This part is the right flank of a robot's welded body shell: the sill under the battery door and the pillar behind it. Positions are from the centreline, the nose and the floor. The skin lies 320 mm out. The frame's shelf is 222 mm up, with M8 threads 297 mm out at 100, 335 and 570 mm back, reached through the door. The door opening runs from 51 to 638 mm back and starts 343 mm up. The front frame ends at 51 mm; the roof ends at 638 mm, with a side crease 943 mm up at the nose, rising 3° to the rear, and a slope climbing 132 mm over 120 mm inwards. A mast post's outer face is 260 mm out, and the body ends at 760 mm. The sill's rear end carries the lower hinge of a 5 kg door. 90 a year, in damp cold.

Sill and pillar could be two pieces, but then a seam would run through the corner of the door opening, where the frame is weakest. Cut from one 3 mm sheet of S235, the L-shaped skin has no joint there. The sill is 121 mm high and the pillar 122 mm deep.

Three flanges stiffen it. A 40 mm foot lies on the shelf, a rear flange closes the back, and a shoulder carries the roof's slope on to the rear. Rear flange and shoulder end 263 mm out, 3 mm from the post. Where the shoulder meets the rear flange, the corner is welded.

The foot has three 12 mm holes for the M8 screws. They are that wide because shell and frame are both weldments and won't match to a millimetre. Laser cutting and bending suit 90 a year without press tools.

CAD program (build123d, mm):

```python
"""Right side panel."""

from functools import cache
from math import atan2, degrees, radians, tan
from build123d import *

X = Vector(1, 0, 0)
SEAM = 0.2
ROOMY = {5: 7, 6: 8, 8: 12, 10: 12}  # clearance holes between two weldments
HALF, LENGTH, TILT = 320, 760, 3  # the top lines rise by TILT degrees toward the rear
SILL_Z = 343
CREASE_Z = 943
CROWN_Z = 1075
BEVEL = 120
DECK_Y = (512, 638)
SHELL_T = 3
CORNER_Y = (19, 51)
SHELL_FOOT, SHELL_SCREW_X, SHELL_SCREW_Y = 40, 297, (100, 335, 570)  # all within the side doors
SHELF_Z = (202, 222)
POST = (60, 120)
POST_X = 230


def rise(y):
    return y * tan(radians(TILT))


def pierce(d, places, reach=6):
    """In the open part: holes through the wall at these places."""
    with Locations(*places):
        Hole(d / 2, reach)


def inset(corners, normal, amounts):
    """The polygon with each edge moved inward by its amount; the corners run anticlockwise about the normal."""
    ways = [(b - a).normalized() for a, b in zip(corners, [*corners[1:], corners[0]])]
    starts = [a + normal.cross(way) * amount for a, way, amount in zip(corners, ways, amounts)]
    across = [normal.cross(way) for way in ways]
    return [starts[k - 1] + ways[k - 1] * ((starts[k] - starts[k - 1]).dot(across[k]) / ways[k - 1].dot(across[k])) for k in range(len(corners))]


def folded(facets, t, r, inward, relief=0):
    """In the open part: sheet metal of thickness t with its outer skin on the facets, and the metal of the first on the side inward.
    Each facet is a flange, bent at inside radius r from the first facet that shares an edge with it; other shared edges are open corner seams.
    Each bend stops short of its flange's ends by relief."""
    facets = [[Vector(p) for p in facet] for facet in facets]
    edges = lambda facet: list(zip(facet, [*facet[1:], facet[0]]))
    normal = lambda facet: sum((a.cross(b) for a, b in edges(facet)), Vector()).normalized()
    shared = lambda one, other: [(i, j) for i, e in enumerate(edges(one)) for j, f in enumerate(edges(other)) if e[0] == f[1] and e[1] == f[0]]
    if normal(facets[0]).dot(Vector(inward)) > 0:
        facets[0].reverse()
    setbacks, bends = [[0] * len(facet) for facet in facets], []
    for k, facet in enumerate(facets[1:], 1):
        if not any(shared(earlier, facet) for earlier in facets[:k]):
            facet.reverse()
        for count, (n, i, j) in enumerate((n, *pair) for n in range(k) for pair in shared(facets[n], facet)):
            a, b = edges(facets[n])[i]
            angle = atan2(normal(facets[n]).cross(normal(facet)).dot((b - a).normalized()), normal(facets[n]).dot(normal(facet)))
            setbacks[n][i] = setbacks[k][j] = (t + SEAM if count else r + t * (angle > 0)) * tan(abs(angle) / 2)
            bends += [] if count else [(n, i, k, j, angle)]
    flats = [inset(facet, normal(facet), amounts) for facet, amounts in zip(facets, setbacks)]
    solids = [Solid.extrude(Face(Wire.make_polygon(flat)), normal(flat) * -t) for flat in flats]
    for n, i, k, j, angle in bends:
        (a, b), (d, c), out = edges(flats[n])[i], edges(flats[k])[j], normal(flats[n])
        way = (b - a).normalized()
        a, b = a + way * (max((c - a).dot(way), 0) + relief), b + way * (min((d - b).dot(way), 0) - relief)
        axis = Axis(a - out * (r + t), way) if angle > 0 else Axis(a + out * r, -way)
        solids.append(Solid.revolve(Face(Wire.make_polygon([a, b, b - out * t, a - out * t])), degrees(abs(angle)), axis))
    add(solids[0].fuse(*solids[1:], tol=1e-5))


def crease(x, y):
    return (x, y, CREASE_Z + rise(y) + (HALF - abs(x)) * (CROWN_Z - CREASE_Z) / BEVEL)


@cache
def make_right_side_panel():
    low, front, pillar, post = SHELF_Z[1], CORNER_Y[1], DECK_Y[1], POST_X + POST[0] / 2 + 3
    side = [(HALF, front, low), (HALF, LENGTH, low), crease(HALF, LENGTH), crease(HALF, pillar), (HALF, pillar, SILL_Z), (HALF, front, SILL_Z)]
    foot = [(HALF, front, low), (HALF, LENGTH, low), (HALF - SHELL_FOOT, LENGTH - SHELL_FOOT, low), (HALF - SHELL_FOOT, front, low)]
    shoulder = [crease(HALF, pillar), crease(HALF, LENGTH), crease(post, LENGTH), crease(post, pillar)]
    back = [(HALF, LENGTH, low), crease(HALF, LENGTH), crease(post, LENGTH), (post, LENGTH, low)]
    with BuildPart() as part:
        folded([side, foot, shoulder, back], SHELL_T, 3, -X)
        pierce(ROOMY[8], [Pos(SHELL_SCREW_X, y, low) for y in SHELL_SCREW_Y])
    return part.part


result = make_right_side_panel()
```
